A see-through racing helmet that pulls off a dashboard robot's body by hand, below 15 N.

- Datum: middle of the body's underside, z up, face toward -y.
- Body: radius 21.85, narrowing 1° to z = 31, dome to 44.6. At the foot's front, up to z = 1.4, a chin pad 15 wide stands 0.18 proud. Taps are sensed through the crown, so no air gap there.
- Sprung ridges on the body at x = ±12.3, z = 11.6, on the rear: 2.6 wide, 0.8 proud, 45° ramps.
- Two rear keys at x = ±7.5, 1.2 wide, z = 1 to 7. Between them a USB plug's grip, 12.35 x 6.5, at z = 5.23.
- Rear speaker at z = 20.3.
- Face to show: 25.2 x 24.2 at z = 16.4.
- Visor: 2 mm pins, 2 long, on an axis at y = -15.4, z = 24.4; cheeks 34.8 apart, to be squeezed 0.3 each. Raised, it tilts up 13.5° and its rib (0.2 high) lies 1.2 above the axis, from 1 to 2.3 ahead of it. It swings down 70° to a stop under its arms, whose lower edges run from 1.35 below the axis to 0.8 at 7 ahead.
- Room: 60 across, 54 high. -20 to 70 °C. 50,000 a year.

Clear, tough and springy around the visor's pins: that points to PC, injection moulded in a polished tool.

The bore follows the body with 0.2 mm of play (0.02 mm at the chin pad), but its roof has none, so the helmet lands on the crown. There the wall is only 2.0 mm, for the touch sensing. Outside, the belly swells to 50.4 mm, so the wall grows from 1.4 mm just above the rim to 3.5 mm. The gate sits on a pad at the thick rear, where packing is needed most.

The windows' sills lie at z = 11.1, which keeps each ridge pressed in by 0.3 mm and pulls the helmet down. The rear notch, 16.4 x 9.4 mm, fits the keys with about 0.16 mm play a side, draft included, and clears the plug; its mouth flares to find the keys.

The face opening is 34.2 mm wide, which squeezes the visor's cheeks. Its jambs carry 2.15 mm pin holes, a groove for the rib, and lugs that stop the lowered visor. Sound leaves through five rear slots.

CAD program (build123d, mm):

```python
"""Helmet."""

import functools
import math
from build123d import *

DRAFT = 0.6
CORE_R = 21.85
CORE_TAPER = 1
SHOULDER_Z = 31
CROWN_Z = 44.6
DOME_FULLNESS = 0.56
HELMET_GAP = 0.2
HELMET_H, HELMET_RIM_R = 46.6, 23.4
HELMET_CURVE = [(HELMET_RIM_R, 0), (26.6, 11), (24.2, 27.5), (28, 40), (18, HELMET_H), (0, HELMET_H)]  # control points (radius, height) of its outline, 50.4 across at the belly
OPENING_W, CHIN_Z, TEMPLE_Z, BROW_Z, OPENING_R, JAMB_Y = 34.2, 2.6, 26.9, 28.8, 0.8, -12
NOTCH_W, NOTCH_H = 16.4, 9.4  # clears a USB-C plug's grip of 12.35 x 6.5
FLARE_W, FLARE_H = 2, 3  # the notch's mouth finds the keys from 6 degrees off
GATE_PAD_D, GATE_PAD_Y, GATE_PAD_Z = 3.6, 25.2, 11.8  # the sprue is cut off flush with it, between notch and grille
MOULD_LINE_Y, MOULD_LINE_D = -16.6, 0.12  # the fine line across the forehead
RIM_FILLET, OPENING_BEVEL, LEAD_IN = 0.4, 0.35, 0.7
CATCH_Z = 11.6
BEAD_W = 2.4
BEAD_X = 12.3
BEAD_SUNK = 0.2
CATCH_PRELOAD = 0.3  # drawn as moulded: each window's sill presses the ramp in by this much, which draws the helmet down on the crown
CATCH_WINDOW = (4.6, 1.7)
SILL_Z = CATCH_Z - BEAD_W / 2 + BEAD_SUNK + HELMET_GAP + CATCH_PRELOAD
PIVOT_Y = -15.4
PIVOT_Z = 24.4
PIVOT_D = 2
PIVOT_PLAY = 0.15
VISOR_TILT, VISOR_SWING = 13.5, 70  # shut, it stands before the lit area
ARM_L = 7
ARM_ROOT_R = 1.35
ARM_TIP_R = 0.8
DETENT_H, DETENT_CREST, DETENT_Z, DETENT_US = 0.2, 0.2, 1.2, (1, 2.3)  # a rib on each arm lies in a groove above the hole while the visor is up
LUG_X, LUG_US, LUG_FOOT = 15.8, (2.2, 6.1), 1  # on each jamb; the arm lands on it when the visor is shut
SPEAKER_Z = 20.3
GRILLE_SLOTS, GRILLE_W, GRILLE_PITCH = (10, 14, 15, 14, 10), 1.4, 2.7


def forward(y):
    """Sketch plane across the core at y; it extrudes toward the face."""
    return Plane((0, y, 0), x_dir=(1, 0, 0), z_dir=(0, -1, 0))


def rearward(y):
    """Sketch plane across the core at y; it extrudes toward the back."""
    return Plane((0, y, 0), x_dir=(-1, 0, 0), z_dir=(0, 1, 0))


def rise(run, angle=DRAFT):
    return abs(run) * math.tan(math.radians(angle))


def core_radius(z):
    return CORE_R - z * math.tan(math.radians(CORE_TAPER))


def span(xs, ys, radius=0):
    """A rectangle between two x and two y."""
    wide, high = abs(xs[1] - xs[0]), abs(ys[1] - ys[0])
    with BuildSketch() as sketch:
        with Locations((sum(xs) / 2, sum(ys) / 2)):
            RectangleRounded(wide, high, radius) if radius else Rectangle(wide, high)
    return sketch.sketch


def about(middle, size):
    return middle - size / 2, middle + size / 2


def bullet_section(inset, floor, top_inset=None):
    """Half the upright section of the core, inset from its skin."""
    r0, r1 = core_radius(floor) - inset, core_radius(SHOULDER_Z) - inset
    top = CROWN_Z - (inset if top_inset is None else top_inset)
    with BuildSketch() as section:
        with BuildLine():
            Polyline((0, top), (0, floor), (r0, floor), (r1, SHOULDER_Z))
            handle = DOME_FULLNESS * (top - SHOULDER_Z)
            Bezier((r1, SHOULDER_Z), (core_radius(SHOULDER_Z + handle) - inset, SHOULDER_Z + handle), (DOME_FULLNESS * r1, top), (0, top))
        make_face()
    return section.sketch


@functools.cache
def bullet(inset, floor=-1, top_inset=None):
    """The core as a solid of revolution, inset from its skin."""
    with BuildPart() as solid:
        with BuildSketch(Plane.XZ):
            add(bullet_section(inset, floor, top_inset))
        revolve(axis=Axis.Z)
    return solid.part


def discs(diameter, places):
    with BuildSketch() as sketch:
        with Locations(*places):
            Circle(diameter / 2)
    return sketch.sketch


def grille():
    """Sound slots, in line with those in the body's back"""
    with BuildSketch() as slots:
        for row, length in enumerate(GRILLE_SLOTS):
            with Locations((0, SPEAKER_Z + (row - len(GRILLE_SLOTS) // 2) * GRILLE_PITCH)):
                SlotOverall(length, GRILLE_W)
    return slots.sketch


@functools.cache
def helmet_body():
    with BuildPart() as body:
        with BuildSketch(Plane.XZ):
            with BuildLine():
                Bezier(*HELMET_CURVE)
                Polyline(HELMET_CURVE[-1], (0, 0), HELMET_CURVE[0])
            make_face()
        revolve(axis=Axis.Z)
    return body.part


def helmet_room():
    """The bore, with its lead-in; its crown is the depth stop."""
    mouth = CORE_R + HELMET_GAP + 0.5
    with BuildPart() as room:
        add(bullet(-HELMET_GAP, top_inset=0))
        with Locations((0, 0, -0.2)):
            Cone(mouth, mouth - LEAD_IN, LEAD_IN, align=(Align.CENTER, Align.CENTER, Align.MIN))
    return room.part


def face_opening():
    x = OPENING_W / 2
    with BuildPart() as opening:
        with BuildSketch(forward(JAMB_Y)) as outline:
            with BuildLine():
                Polyline((-x, TEMPLE_Z), (-x, CHIN_Z), (x, CHIN_Z), (x, TEMPLE_Z))
                ThreePointArc((x, TEMPLE_Z), (0, BROW_Z), (-x, TEMPLE_Z))
            make_face()
            fillet(outline.vertices(), OPENING_R)
        extrude(amount=15, taper=-DRAFT)
    return opening.part


def detent(x, us, foot):
    """A rib with flanks of 45 degrees on the face at x, above the visor's axis and between two distances ahead of it."""
    with BuildPart() as rib:
        with BuildSketch(forward(-us[0])):
            root = DETENT_CREST / 2 + DETENT_H
            half = [(x - foot, root), (x, root), (x + DETENT_H, DETENT_CREST / 2)]
            Polygon(*[(u, DETENT_Z - v) for u, v in half], *[(u, DETENT_Z + v) for u, v in reversed(half)], align=None)
        extrude(amount=us[1] - us[0])
    return rib.part


def arm_edge(u):
    """The point of the arm's lower edge at u ahead of the axis, as (y, z) in the helmet with the visor shut."""
    v, angle = ARM_ROOT_R - (ARM_ROOT_R - ARM_TIP_R) * u / ARM_L, math.radians(VISOR_SWING - VISOR_TILT)
    return PIVOT_Y - u * math.cos(angle) + v * math.sin(angle), PIVOT_Z - u * math.sin(angle) - v * math.cos(angle)


def stop_lugs():
    top, toe = (arm_edge(u) for u in LUG_US)
    heel, draft = toe[1] - LUG_FOOT, rise(JAMB_Y - toe[0])
    with BuildPart() as lugs:
        with BuildSketch(Plane.YZ.offset(LUG_X)):
            Polygon((JAMB_Y, top[1] + draft), top, toe, (toe[0], heel), (JAMB_Y, heel - draft), align=None)
        extrude(amount=OPENING_W / 2 + 0.2 - LUG_X)
        add(helmet_room(), mode=Mode.SUBTRACT)
        mirror(about=Plane.YZ)
    return lugs.part


def mould_line():
    """A fine step across the forehead, down to the height of the brow."""
    with BuildPart() as line:
        with BuildSketch(forward(MOULD_LINE_Y)):
            add(span(about(0, 2 * HELMET_H), (BROW_Z, HELMET_H)))
        extrude(amount=1)
        skin = section(helmet_body(), forward(MOULD_LINE_Y - MOULD_LINE_D), mode=Mode.PRIVATE)
        extrude(skin, amount=1, both=True, mode=Mode.SUBTRACT)
    return line.part


def pivot_holes():
    """Holes for the visor's pins, right through the jambs"""
    with BuildPart() as holes:
        with BuildSketch(Plane.YZ.offset(OPENING_W / 2 - 1)):
            with Locations((PIVOT_Y, PIVOT_Z)):
                Circle((PIVOT_D + PIVOT_PLAY) / 2)
        extrude(amount=30)
        mirror(about=Plane.YZ)
    return holes.part


with BuildPart() as helmet:
    add(helmet_body())
    fillet(helmet.edges().filter_by(GeomType.CIRCLE).sort_by(Axis.Z)[0], RIM_FILLET)
    add(helmet_room(), mode=Mode.SUBTRACT)
    add(face_opening(), mode=Mode.SUBTRACT)
    chamfer(helmet.faces().sort_by(SortBy.AREA)[-1].inner_wires()[0].edges(), OPENING_BEVEL)
    add(pivot_holes(), mode=Mode.SUBTRACT)
    groove = detent(OPENING_W / 2 + rise(PIVOT_Y - JAMB_Y), (DETENT_US[0] - 0.1, 2 * DETENT_US[1]), DETENT_H).translate((0, PIVOT_Y, PIVOT_Z))
    add([groove, groove.mirror(Plane.YZ)], mode=Mode.SUBTRACT)
    add(stop_lugs())
    add(mould_line(), mode=Mode.SUBTRACT)
    with BuildSketch(forward(GATE_PAD_Y)):
        add(discs(GATE_PAD_D, [(0, GATE_PAD_Z)]))
    extrude(amount=1)
    with BuildSketch(rearward(15)):
        add(grille())
        add(span(about(0, NOTCH_W), (-3, NOTCH_H), 2))
        Polygon((NOTCH_W / 2, FLARE_H), (-NOTCH_W / 2, FLARE_H), (-NOTCH_W / 2 - 2 * FLARE_W, -FLARE_H), (NOTCH_W / 2 + 2 * FLARE_W, -FLARE_H), align=None)
        with Locations(*[(side * BEAD_X, SILL_Z + CATCH_WINDOW[1] / 2) for side in (-1, 1)]):
            SlotOverall(*CATCH_WINDOW)
    extrude(amount=12, taper=-DRAFT, mode=Mode.SUBTRACT)

result = helmet.part
```
